- The pin is the hinge of a rocking arm that carries a robot's drive wheel. It is supported at one end only.
- Datum: the support's face.
- Support: a steel post 25 mm thick with a 14 mm hole, its mouth chamfered to 15 mm. The far side is open to an M8 screw and a 4 mm washer.
- Arm: two flanged bushes, 18 mm bore, pressed into it. Their flanges are 26 mm across, with outer faces 34 mm apart. The arm must turn freely but not wander along the pin.
- Motion: -5.6 to +8 degrees, many times a day.
- Load, shocks included: 540 N across the pin, and a bending moment of 20 N m at the datum.
- Indoor floors, some dust; no greasing.
- Yearly need: 1,000.

With one support, the pin has to be clamped hard against the post's face. A shoulder does that: the journal is 17.96 mm across and steps down to a 13.97 mm tail. The tail is 24.5 mm long, half a millimetre short of the post, so the washer pulls on the post and not on the tail's end.

The M8 thread is 16 mm deep and its drilling stops short of the shoulder, where the bending is greatest. There the 14 mm section is solid: 20,000 N mm / 269 mm³ = 74 MPa, which C45 carries easily.

The journal is 34.2 mm long, which leaves the bushes 0.2 mm of end play. A hexagon head, 22 mm across flats and 4 mm thick, retains the arm and takes a spanner while the screw is tightened. Its corners stay within the 26 mm flange. The pin is turned from hexagon bar of that size, so the head needs no milling.

CAD program (build123d, mm):

```python
"""Pivot pin."""

import math
from build123d import *

BUTTON_D = 19
OUTLET_D = 16
LEAD_IN = 0.5
CARRIER_W = 32
BUSH_BORE = 18
BUSH_FLANGE_T = 1
PIN_PLAY, PIN_FLOAT, PIN_FLATS, PIN_HEAD = 0.04, 0.2, 22, 4
PIN_L = CARRIER_W + 2 * BUSH_FLANGE_T + PIN_FLOAT
PIN_TAIL_D = 14
PIN_TAIL_L = 24.5
PIN_TAIL_PLAY = 0.03
M8_THREAD, M8_DRILL = 16, 20
PITCH = {3: 0.5, 4: 0.7, 5: 0.8, 6: 1, 8: 1.25, OUTLET_D: 1.5, BUTTON_D: 1}
CUT = Mode.SUBTRACT
FLIP = Rot(180, 0, 0)


def tan(degrees):
    return math.tan(math.radians(degrees))


def turned(*outline):
    """A half section (radius, z), to be revolved about z."""
    with BuildSketch(Plane.XZ) as section:
        Polygon(*outline, align=None)
    return section.sketch


def blind_thread(thread, length, drilled):
    """A tapped hole down from z = 0, and the core hole beyond it with the drill's point."""
    core = (thread - PITCH[thread]) / 2
    with BuildPart() as hole:
        revolve(turned((0, 0), (thread / 2, 0), (thread / 2, -length), (core, -length), (core, -drilled), (0, -drilled - core * tan(31))), Axis.Z)
    return hole.part


def hexagon(flats):
    with BuildSketch() as section:
        RegularPolygon(flats / 2, 6, major_radius=False)
    return section.sketch


def pin_outline():
    """Radius and z from the tail's end to the head; the shoulder at z = 0 bears on the post."""
    c, tail, journal = LEAD_IN, (PIN_TAIL_D - PIN_TAIL_PLAY) / 2, (BUSH_BORE - PIN_PLAY) / 2
    return [(tail - c, -PIN_TAIL_L), (tail, c - PIN_TAIL_L), (tail, 0), (journal - c, 0), (journal, c), (journal, PIN_L)]


head, hole = hexagon(PIN_FLATS), blind_thread(8, M8_THREAD, M8_DRILL)
with BuildPart() as pin:
    revolve(turned((0, -PIN_TAIL_L), *pin_outline(), (0, PIN_L)), Axis.Z)
    extrude(Pos(0, 0, PIN_L) * head, PIN_HEAD)
    with Locations(Pos(0, 0, -PIN_TAIL_L) * FLIP):
        add(hole, mode=CUT)

result = pin.part
```
